Please design the end stop for the carriage of a hand tile cutter. The carriage runs on two 25 mm round rails, and each rail needs a stop at both ends, so 16,000 a year.

The stop sits on the rail against the flat inner face of the rail's clamp. These faces are 1,236 mm apart. The sliders are 118 mm long with ends 40 mm across, bored to 32 mm, and the carriage needs at least 1,050 mm of travel. It arrives at hand speed, and should not run on by more than about 3.5 mm, because a lifted cutting wheel then nears the frame. One more job: the clamp's 5 mm hinge pin lies parallel to the rail, 25.5 mm from its axis. It is only lightly pressed in and must not creep out toward the carriage. Dust, damp and sun are normal, and so is a film of oil on the rail: the sliders run on oil-soaked bronze bushes, each behind a plastic wiper that lies flush with the slider's end.

A rubber collar does both jobs without a fastener. EPDM stands weather and is compression moulded in one piece, but it swells in mineral oil, and a swollen collar loses its grip on the rail. The collar must therefore be made of chloroprene rubber, which stands weather and traces of oil and is moulded in the same way.

The bore is 24.6 mm, so the collar stretches 0.4 mm onto the rail and stays put. At 36 mm across it covers the slider's bore and stays inside its rim. It is 21 mm long: the travel left is 1,236 - 118 - 42 = 1,076 mm, and 3.5 mm of squeeze is a sixth of the length. Whether a hard push stays within that has to be tried on the machine.

At the clamp end a lug 10 mm wide and 8 mm high reaches out to 27 mm from the axis, across the middle of the hinge pin's end, and keeps the pin in. The opposite rim is rounded by 1.5 mm, so until the rubber is squeezed only a ring 0.5 mm wide meets the slider's metal. The rest of its face lands on the wiper.

The model, in CadQuery:

```python
"""Bumper. A rubber collar, with a lug that covers the hinge pin."""

import cadquery as cq

DRAFT = 1.5
RAIL_D = 25
BUMPER_D = 36
BUMPER_L = 21

lug = (
    cq.Workplane("XY", origin=(18.5, 0, 0))
    .placeSketch(cq.Sketch().rect(17, 10).vertices().fillet(4))
    .extrude(8, taper=DRAFT)
)

bumper = (
    cq.Workplane("XY")
    .circle(BUMPER_D / 2)
    .extrude(BUMPER_L)
    .faces(">Z")
    .edges()
    .fillet(1.5)
    .union(lug)
    .faces(">Z")
    .workplane(origin=(0, 0, 0))
    .hole(RAIL_D - 2 * 0.2)
)

result = bumper
```
